The nose of a robotic mower rests on a caster whose upright shaft turns freely and drops 10 mm when the nose is lifted. Design the bearing for that shaft. Datum: the deck's underside on the shaft's axis, z up, in mm.

1. The deck is 3 thick, with an 18.4 hole chamfered to 20.4 below. Pilot holes for 3.5 tapping screws lie on a 20.5 radius at 90°, 230° and 310°.
2. The steel shaft is 11.76 across. Its 18 collar, bevelled by 0.5, stops at z −14 when loaded; its 18.5 clip lands at z 20 when dropped.
3. A bellows with a 17.5 mouth grips from z −5 to −8 and needs a seat 24 across at z −3.5.
4. A cover above the deck leaves a 23.6 bore.
5. Loads, at once: 105 N upward, 24 off the axis, and 86 N sideways at z −66, toward that same side.
6. Wet grass and grit surround it, and nobody will oil it.
7. We need 4,000 a year.

Acetal runs dry on steel and takes up little water, so the bore keeps its size in wet grass. The guide is injection moulded, parted at its flange. The bore is cored small and reamed to 12 mm, because a drafted bore would hold the shaft at one end only.

The tube uses the whole height between the two stops, 34 mm. The shaft leans on the top and bottom thirds of the bore, whose middles lie 22.7 mm apart. The 86 N side load acts 52 mm below the tube's foot, which is 80.3 mm below the upper middle, and the 105 N lies 24 mm off the axis, so the lowest third carries (86 × 80.3 + 105 × 24) / 22.7 = 415 N. That is about 3.1 MPa. The collar's 105 N presses on roughly 114 mm², or 0.9 MPa.

A flange 54 mm across and 3.5 mm thick spreads the load under the deck and gives the bellows its seat. Radii of 1.5 mm below and 1 mm above join it to the 18.2 mm tube. The upper one runs out to 20.2 mm across, inside the deck's 20.4 mm chamfer; at 1.5 mm it would run out to 21.2 mm and hold the flange about 0.05 mm off the deck.

The part in CadQuery (millimetres):

```python
"""Caster guide."""

import math
import cadquery as cq

WALL = 3
CORNER = WALL / 2
DECK_CORNER = 1  # the upper radius stays inside the deck's chamfer
DECK_Z = 100
CARRIER_Z = 72
CARRIER_T = 4
CASTER_SHAFT = 12
COLLAR = (18, 10)
GUIDE_TOP = 120
GUIDE_FLANGE = (54, 3.5)
GUIDE_SCREW_R = 20.5
GUIDE_SCREW_ANGLES = (90, 230, 310)


def slope(degrees):
    return math.tan(math.radians(degrees))


def polar(r, degrees, x=0, y=0):
    return x + r * math.cos(math.radians(degrees)), y + r * math.sin(math.radians(degrees))


GUIDE_HOLES = [polar(GUIDE_SCREW_R, a) for a in GUIDE_SCREW_ANGLES]

foot, d = CARRIER_Z + CARRIER_T + COLLAR[1] - DECK_Z, COLLAR[0]
top = GUIDE_TOP - DECK_Z
flange_r, flange_t = GUIDE_FLANGE[0] / 2, GUIDE_FLANGE[1]
boss_r = (d + 0.2) / 2

# Half section: the bore, the drafted boss and the drafted flange
guide = (
    cq.Workplane("XZ")
    .polyline([
        (CASTER_SHAFT / 2, foot),
        (boss_r + foot * slope(0.6), foot),
        (boss_r - flange_t * slope(0.6), -flange_t),
        (flange_r - flange_t * slope(3), -flange_t),
        (flange_r, 0),
        (boss_r, 0),
        (boss_r - top * slope(0.6), top),
        (CASTER_SHAFT / 2, top),
    ])
    .close()
    .revolve(360, (0, 0), (0, 1))
)

for z, r in ((0, DECK_CORNER), (-flange_t, CORNER)):
    guide = (
        guide.edges("%CIRCLE")
        .filter(lambda e: e.radius() < d and abs(e.Center().z - z) < 0.1)
        .fillet(r)
    )

# Screw holes, widening downwards
screw_hole = cq.Solid.makeCone(
    3.8 / 2, 3.8 / 2 + flange_t * slope(1), flange_t, cq.Vector(0, 0, 0), cq.Vector(0, 0, -1)
)
guide = guide.cut(cq.Workplane("XY").pushPoints(GUIDE_HOLES).eachpoint(screw_hole))

result = guide
```
